Two motor controllers sit beside each lift pod of our drone, one on either flank of a round boom. Give them a seat and a clean nose into the wind. 160 a year.

Datum: the boom's axis at the controllers' middle, y forward.

- Boom: 45 mm in diameter, with a port 40 mm long and 16 mm high in each flank at y = 0. A bush with a 43.8 × 17.8 mm outline and 8 mm corner radii runs from each port to its controller.
- Controllers: 72 mm long, 35 mm high, 15 mm thick, fins outward. Each has two 2.2 mm tapping screws at diagonal corners, lower left and upper right as one faces its fins, 31 mm along and 14 mm up or down from its middle.
- On front pods, the motor leads run forward from each controller in a bundle up to 20 mm high. On rear pods they run aft.
- The front pod ends at y = 68.

The fins need air. The boom must not be drilled for this part.

A round bore, two flats and a rounded nose in one light piece suit sintered PA12, painted. At 160 a year a mould would not pay.

The sleeve slides along the boom and is bonded, with 0.1 mm for glue. Its flats lie 25.5 mm from the axis, which leaves 2.9 mm over the boom at the thinnest. The controllers' outer faces are then at 40.5 mm, and the nose swells to 84 mm wide to cover their front edges. It closes in over 28 mm and ends at y = 65, short of the pod. The fins stay outside in the airstream.

Openings of 44 × 18 mm let the port bushes through. A slot 22 mm high in each side of the nose passes the motor leads. The rear pods do not need the slots, but one shape then serves all four places.

The 1.7 mm pilot holes let the tapping screws cut their own thread, and stop before they reach the boom.

The part in CadQuery (millimetres):

```python
"""Controller sleeve. Carries a speed controller on each flat, behind a rounded nose.

Here y runs aft, against the brief's datum, so the nose lies at -y.
"""

import cadquery as cq

BOND = 0.1  # glue line
SIDES = (1, -1)
BOOM_D = 45
ESC = (15, 72, 35)
ESC_X = 25.5
ESC_SCREWS = [(-31, -14), (31, 14)]
PORT_FLANGE = (18, 44)
LEAD_SLOT = 22

end = ESC[1] / 2 + 1

sections = [
    cq.Sketch()
    .rect(wide, high)
    .vertices()
    .fillet(corner)
    .reset()
    .wires()
    .val()
    .moved(cq.Location((0, 0, y)))
    for y, wide, high, corner in (
        (end, 84, 56, 22),
        (end + 10, 81, 56, 23),
        (end + 20, 68, 53, 24),
        (end + 28, 50, 49, 24),
    )
]
nose = cq.Workplane(obj=cq.Solid.makeLoft(sections)).rotate((0, 0, 0), (1, 0, 0), 90)

body = cq.Workplane("XY").box(2 * ESC_X, 2 * end, 52).edges("|Y").fillet(9)
boom = cq.Workplane("XZ", origin=(0, 80, 0)).circle(BOOM_D / 2 + BOND).extrude(160)
port = cq.Workplane("XY").box(60, PORT_FLANGE[1], PORT_FLANGE[0]).edges("|X").fillet(8)

sleeve = nose.union(body).cut(boom).cut(port)

for s in SIDES:
    lead_slot = (
        cq.Workplane("XY", origin=(s * (27.5 + 50) / 2, -(80 + end) / 2, 0))
        .box(50 - 27.5, 80 - end, LEAD_SLOT)
        .edges("|Y")
        .fillet(4)
    )
    screws = (
        cq.Workplane("YZ", origin=(s * 19.5, 0, 0))
        .pushPoints([(y, s * z) for y, z in ESC_SCREWS])
        .circle(1.7 / 2)
        .extrude(s * (30 - 19.5))
    )
    sleeve = sleeve.cut(lead_slot).cut(screws)

result = sleeve
```
